Two of these, one each side, hold a drone's 250 g battery in its tunnel, and the user squeezes both to pull it out; each must resist 4 N of pull in hard flight and snap in by itself. With x outward from the battery's mid-plane, y forward and z from the latch's own centre line, it slides along x inside the end cap, behind a side wall whose inner face is near x = 21.5 and whose notch is 8.3 mm high. The tunnel wall is at x = 23.2, with a window from y = -76.8 to -73.2 and z = ±4.3. Rails in the cap guide it at z = ±5.45 on a floor at y = -83.35, under a circuit board at y = -80.6, which is cut away beyond x = 10 between z = ±6.5. A spring of 3.6 mm outside and 2.8 mm inside diameter pushes it out from a rib at x = 11.6, on y = -81.4. The pack's plastics must resist flame; 600,000 a year.

Button, hook and slide are one moulding in flame-resistant polycarbonate, so a squeeze on the button draws the hook in directly.

A plate 2.1 mm thick lies behind the cap's wall and stops the latch from leaving. Through the notch stand the button, out to x = 25.3, and the hook, out to x = 24.9. The hook thus holds 1.7 mm of the tunnel wall. A stroke of 2.3 mm clears it by 0.6 mm.

The hook's front is a ramp of about 43°, which pushes the latch in as the battery slides home. Its rear face is square and bears on the window's edge.

Two runners reach inward to x = 13.4 between rails and board, and keep the latch from tilting. A 2.4 mm peg guides the spring in line with the button, and ends the stroke on the rib before the coils close.

The part in CadQuery (millimetres):

```python
"""Latch."""

import cadquery as cq

CASE_HALF = 22.5
LATCH_H = 8
LATCH_X = (19.2, 21.3)
LATCH_Y = (-83.2, -73)
LATCH_TRAVEL = 2.3
BUTTON_X, BUTTON_Y, HOOK_X, HOOK_Y = 25.3, -80.9, 24.9, (-76.6, -73.4)
LATCH_SPRING_D = 3.6
LATCH_SPRING_WIRE = 0.4
LATCH_SPRING_Y = -81.4
LATCH_RIB_X = 11.6
LATCH_RUNNER_X, LATCH_RUNNER_Z = 13.4, (5.6, 7.5)  # two runners slide between rails of the cap and the pack's board
PACK_BOARD_Y = -79.6
BOARD_T = 1


def along_x(y0, y1, half, x0, x1, radius=0, draft=0):
    profile = cq.Sketch().rect(2 * half, y1 - y0)
    if radius:
        profile = profile.vertices().fillet(radius).reset()
    return (
        cq.Workplane("YZ", origin=(x0, 0, -(y0 + y1) / 2))
        .placeSketch(profile)
        .extrude(x1 - x0, taper=draft)
    )


def make_latch():
    """x outward, y upright, z toward the tail."""
    (inner, outer), h, face = LATCH_X, LATCH_H / 2, PACK_BOARD_Y - BOARD_T - 0.1

    plate = along_x(*LATCH_Y, h + 1.3, inner, outer, radius=0.6)
    crossbar = along_x(LATCH_Y[0], face, LATCH_RUNNER_Z[1], inner, outer, radius=0.3)

    runner_middle = sum(LATCH_RUNNER_Z) / 2
    runner_profile = (
        cq.Sketch()
        .push([(0, runner_middle), (0, -runner_middle)])
        .rect(face - LATCH_Y[0], LATCH_RUNNER_Z[1] - LATCH_RUNNER_Z[0])
        .reset()
        .vertices()
        .fillet(0.3)
        .reset()
    )
    runners = (
        cq.Workplane("ZY", origin=(inner, 0, -(LATCH_Y[0] + face) / 2))
        .placeSketch(runner_profile)
        .extrude(inner - LATCH_RUNNER_X, taper=0.55)
    )

    button = along_x(LATCH_Y[0], BUTTON_Y, h, outer, BUTTON_X, radius=0.6, draft=1.5)
    hook = along_x(*HOOK_Y, h, outer, HOOK_X, draft=0.7)
    lead_in = (
        cq.Workplane("XZ")
        .polyline([
            (CASE_HALF, -HOOK_Y[1] - 0.1),
            (HOOK_X + 0.1, -HOOK_Y[1] - 0.1),
            (HOOK_X + 0.1, -HOOK_Y[0] - 0.6),
        ])
        .close()
        .extrude(h + 1, both=True)
    )

    # guides the spring, and ends the stroke
    peg = (
        cq.Workplane("ZY", origin=(inner, 0, -LATCH_SPRING_Y))
        .circle((LATCH_SPRING_D - 2 * LATCH_SPRING_WIRE - 0.4) / 2)
        .extrude(inner - (LATCH_RIB_X + LATCH_TRAVEL), taper=2)
    )

    return plate.union(crossbar).union(runners).union(button).union(hook).cut(lead_in).union(peg)


result = make_latch()
```
